We need the hollow shaft on which the robot's gripper rolls. It sits at the arm's far end, where each gram costs torque.

Datum: the wrist's pitch axis, z forward along the roll axis. Bearings: a 6809 (45 × 58 × 7) from z = 48 to 55 and a 6806 (30 × 42 × 7) from −85 to −78. A steel gear with a 30 mm bore and a 4 mm keyway sits from −109 to −85 and must not slide off.

The gripper bolts on at z = 70, with a 50 mm pilot and four M6 screws on a 72 mm circle, at 60°, 120°, 240° and 300°. Its motor, 32 mm across, reaches back 95 mm from there; the motor's flange is 34 mm square. A slip ring's 13.9 mm rotor enters from the rear to z = −100, and its wires go through to the motor. A 2.5 mm camera cable must come out sideways just behind the gripper.

Loads: 30 N·m bending, 24 N·m roll torque. Eight a year.

The motor must lie inside, so the front half is a tube: 38 mm bore, 45 mm outside, which is the front bearing's size. The wall is 3.5 mm. Bending gives 30,000 / 4,400 = 7 MPa, so aluminium will do. I choose 7075 for the key: 24 N·m at 15 mm radius is 1.6 kN, and on 16 × 2.5 mm of keyseat that is 40 MPa.

It is turned from bar. Behind the motor the bore drops to 14 mm, for the slip ring's rotor and the wires. Outside, a 34 mm shoulder stops the rear bearing. The gear's seat is 29.9 mm, so the gear slides on, and a clip groove behind it keeps it there.

The front flange is 88 mm across and 14 mm thick, enough for M6 threads 8 mm deep. Its 50 mm recess is 10 mm deep, so it takes both the gripper's pilot and the motor's square flange. A 4 mm cross hole lets the camera cable out.

CAD program (FreeCAD, mm):

```python
"""Roll spindle."""

import math
import FreeCAD as App
import Part
from FreeCAD import Vector


def polar(radius, angle):
    return radius * math.cos(math.radians(angle)), radius * math.sin(math.radians(angle))


PLAY = 0.05
LEAD_IN = 0.5
COARSE = {3: 0.5, 4: 0.7, 5: 0.8, 6: 1.0, 8: 1.25, 10: 1.5, 12: 1.5, 16: 1.5}  # M12 and M16 are the fine threads of cable glands
KEYS = {2: (2, 1.2, 1.0), 3: (3, 1.8, 1.4), 4: (4, 2.5, 1.8), 8: (7, 4, 3.3), 10: (8, 5, 3.3), 18: (11, 7, 4.4)}  # DIN 6885 by width: height, depth in shaft, in hub
BODY_REAR = -85
BODY_FRONT = 55
RING_D = 88
TOOL_PCD = 72
TOOL_PILOT = 50
GRIPPER_X = 130
BASE_REAR = -60
TOOL_SCREWS = [polar(TOOL_PCD / 2, a) for a in (60, 120, 240, 300)]


def section(*points, edge=LEAD_IN):
    """The half section of a round piece from (diameter, z) points, with its outer corners chamfered."""
    points, out = [Vector(d / 2, 0, z) for d, z in points], []
    sense = sum(p.cross(q).y for p, q in zip(points, points[1:] + points[:1]))
    for k, p in enumerate(points):
        a, b = points[k - 1] - p, points[(k + 1) % len(points)] - p
        outer = edge and p.x > 0 and abs(a.dot(b)) < 1e-6 and b.cross(a).y * sense > 0 and min(a.Length, b.Length) > 2.2 * edge
        out += [p + a * (edge / a.Length), p + b * (edge / b.Length)] if outer else [p]
    return Part.Face(Part.makePolygon(out + out[:1]))


def tap(point, m, depth):
    """A blind tapped hole going down from the point, drilled three pitches deeper."""
    core = round(m - COARSE[m], 1)
    down = Vector(0, 0, -1)
    thread = Part.makeCylinder(m / 2, depth, point, down)
    return thread.fuse(Part.makeCylinder(core / 2, depth + 3 * COARSE[m], point, down))


def key_shape(d, width, z0, z1):
    """The sketch of a key or its seat on a shaft's +x side, at the seat's floor."""
    x, r = d / 2 - KEYS[width][1], width / 2
    a, b = Vector(x, -r, z0 + r), Vector(x, r, z0 + r)
    c, d = Vector(x, r, z1 - r), Vector(x, -r, z1 - r)
    return Part.Face(Part.Wire([
        Part.Arc(a, Vector(x, 0, z0), b).toShape(),
        Part.LineSegment(b, c).toShape(),
        Part.Arc(c, Vector(x, 0, z1), d).toShape(),
        Part.LineSegment(d, a).toShape(),
    ]))


SPINDLE_REAR = -112
ROLL_KEY = (-107, -87)
TOOL_FACE = GRIPPER_X + BASE_REAR
ROLL_KEY_WIDTH = 4  # DIN 6885, a small size for the gear's thin hub
CAMERA_CABLE_X = TOOL_FACE - 6.5


def make_roll_spindle():
    slim = 30 - 2 * PLAY  # under the hardened gear
    profile = section((0, SPINDLE_REAR), (slim, SPINDLE_REAR), (slim, -110.6), (28.6, -110.6), (28.6, -109), (slim, -109), (slim, BODY_REAR), (30, BODY_REAR + LEAD_IN), (30, BODY_REAR + 7),
                      (34, BODY_REAR + 7), (34, -35), (45, -35), (45, BODY_FRONT), (50, BODY_FRONT), (50, BODY_FRONT + 1), (RING_D, BODY_FRONT + 1), (RING_D, TOOL_FACE), (TOOL_PILOT, TOOL_FACE), (TOOL_PILOT, TOOL_FACE - 10), (38, TOOL_FACE - 10), (38, -31), (0, -31), edge=0.3)
    spindle = profile.revolve(Vector(0, 0, 0), Vector(0, 0, 1), 360)
    spindle = spindle.cut(Part.makeCylinder(14 / 2, -31 - SPINDLE_REAR, Vector(0, 0, SPINDLE_REAR)))
    spindle = spindle.cut(key_shape(30, ROLL_KEY_WIDTH, *ROLL_KEY).extrude(Vector(5, 0, 0)))
    for x, y in TOOL_SCREWS:
        spindle = spindle.cut(tap(Vector(x, y, TOOL_FACE), 6, 8))
    # the gripper camera's cable
    cable = Part.makeCylinder(4 / 2, (RING_D - TOOL_PILOT) / 2 + 2, Vector(0, RING_D / 2 + 1, CAMERA_CABLE_X), Vector(0, -1, 0))
    return spindle.cut(cable)


result = make_roll_spindle()
Part.show(result)
```
